As a robot's bridge travels, it tows an energy chain that lies beside it. A link is needed between the bridge's bracket and the chain's moving end.

Datum: the bracket's outer side face, its base, and the bridge's front face.
- The side face has two M5 threads, 42 mm above the base, 22 and 42 mm in front of the bridge. The face is 60 mm deep.
- The chain's end bracket is 88 mm wide and centred 90 mm outward. It hangs from a level face 96 mm above the base, by two M4 screws 30 and 44 mm in front of the bridge.
- Loads: 50 N of chain weight, and 80 N of pull along the travel in a safety stop.
- Indoors, 12 a year.

Two faces at right angles have to be joined, one upright and one level, so a single fold in sheet is enough. The arm is 4 mm 304, laser cut and bent with a 4 mm inner radius. It needs no paint that the chain could rub off.

The upright leaf lies on the bracket and has two 5.5 mm holes. The level leaf starts 96 mm above the base and runs out 134 mm, to the chain's far edge, so the whole 88 mm end bracket lies against it. Two 4.5 mm holes take the chain's screws.

The strip is 42 mm wide, which fits the bracket's 60 mm face. The chain's weight bends it at the fold: 50 x 88 / (42 x 4² / 6) = 39 MPa. The pull in a stop acts along the level leaf's 42 mm width, where it is much stiffer. It also twists the upright leaf: 80 x 90 / (42 x 4² / 3) = 32 MPa in shear, which is low.

CAD program (build123d, mm):

```python
"""X chain arm. Tows the X chain from the right bridge bracket.

x = 0 is the bracket's middle, 40 mm inside its outer side face; y = 0 is the bridge's front face, with the front at -y; z = 0 is the bracket's base.
"""

from build123d import *

X = Vector(1, 0, 0)
Z = Vector(0, 0, 1)


def grid(first, second):
    return [(a, b) for a in first for b in second]


CLEARANCE = {3: 3.4, 4: 4.5, 5: 5.5, 6: 6.6, 8: 9.0}
SLIDER_TOP = 80
SADDLE_T = 14
BRACKET_W = 80
X_ARM_SCREWS = grid((-22, -42), [42])
BEAM_D = 90
BEAM_FACE = 70
ARM_T = 4
ARM_R = 4
SHEET_T = 2
CHAIN_H = 24
CHAIN_SCREWS = (8, 22)
CHAIN_R = 80
CHAIN_LIFT = 2
CHAIN_RISE = CHAIN_LIFT + CHAIN_H / 2  # from the sheet that a run is bolted to, to its cables
CHAIN_LOOP = 2 * (CHAIN_R + CHAIN_RISE)
X_CHAIN_W, X_CHAIN_X, X_CHAIN_END = 88, 130, -72


def rod(d, points, way, length, mode=Mode.ADD):
    with Locations(*[Plane(p, z_dir=way) for p in points]):
        Cylinder(d / 2, length, align=(Align.CENTER, Align.CENTER, Align.MIN), mode=mode)


def drill(d, points, way, depth):
    rod(d, points, way, depth, Mode.SUBTRACT)


def folded(line, thickness, radius, plane, width):
    """Sheet bent square along its middle line."""
    points = [Vector(*p) for p in line]
    ways = [(b - a).normalized() for a, b in zip(points, points[1:])]
    lefts = [Z.cross(way) * thickness / 2 for way in ways]
    shifts = [lefts[0], *(a + b for a, b in zip(lefts, lefts[1:])), lefts[-1]]
    with BuildSketch(plane) as section:
        Polygon(*[p - s for p, s in zip(points, shifts)], *[p + s for p, s in zip(points, shifts)][::-1], align=None)
        for k in range(1, len(points) - 1):
            inward = shifts[k] * ways[k - 1].cross(ways[k]).Z
            for spot, r in ((points[k] + inward, radius), (points[k] - inward, radius + thickness)):
                fillet(section.vertices().sort_by_distance(spot)[0], r)
    extrude(section.sketch, width, dir=plane.z_dir)


def at_x(x, points):
    return [Vector(x, y, z) for y, z in points]


def facing_front(y):
    """A sketch plane of x and z at y; extrusions run toward the front."""
    return Plane.XZ.offset(-y)


X_ARM_Z = SHEET_T + CHAIN_LOOP - SLIDER_TOP - SADDLE_T
X_ARM_Y = X_CHAIN_END + BEAM_D - BEAM_FACE

x, z = (BRACKET_W + ARM_T) / 2, X_ARM_Z + ARM_T / 2
with BuildPart() as arm:
    folded([(x, 30), (x, z), (X_CHAIN_X + X_CHAIN_W / 2, z)], ARM_T, ARM_R, facing_front(-12), 42)
    drill(CLEARANCE[5], at_x(BRACKET_W / 2, X_ARM_SCREWS), X, ARM_T)
    drill(CLEARANCE[4], [(X_CHAIN_X, X_ARM_Y + y, X_ARM_Z) for y in CHAIN_SCREWS], Z, ARM_T)

result = arm.part
```
